Where a robot joint turns, a narrow gap runs all round between two links. This part closes it against dust and splashes.

- Datum: end face of the still port, z = 0. The turning housing's end face is at z = 1.5 and reaches from 81 to 91 mm across.
- A collar 86 mm across rises from the port to z = 1 and can centre the part.
- A rubber band in the port, with its inside at 88.4 mm, pushes from below toward the housing.
- Speed up to 180°/s, either way, without lubrication.
- Nothing should stand out beyond the housing.
- Drag must stay small, because contact with people is sensed from motor current.
- 6,000 a year.

The gap needs a face that rubs dry with little drag, at π rad/s × 45 mm = 0.14 m/s. Acetal does that, and a flat ring is a simple moulding.

It is 1.2 mm thick in a 1.5 mm gap. The 0.3 mm left over lets the rubber lift it against the housing without the ring ever being wedged between two metal faces.

The bore of 86.4 mm has 0.2 mm of play a side on the collar, so the ring is centred but free to move along the axis. When it touches the housing, 0.7 mm of the collar still holds it.

The outside of 90.5 mm stays 0.25 mm a side within the housing and leaves about 1 mm of overlap for the rubber to push on.

The model, in CadQuery:

```python
"""Large slide ring. Its underside is z = 0 here; against the housing, it lies 0.3 above the port's end face, the brief's datum."""

import cadquery as cq

COLLAR_INSET = 2
SLIDE_RING = 1.2

r = 45
bore = 2 * (r - COLLAR_INSET) + 0.4
outside = 2 * r + 0.5
height = SLIDE_RING

result = cq.Workplane("XY").circle(outside / 2).circle(bore / 2).extrude(height)
```
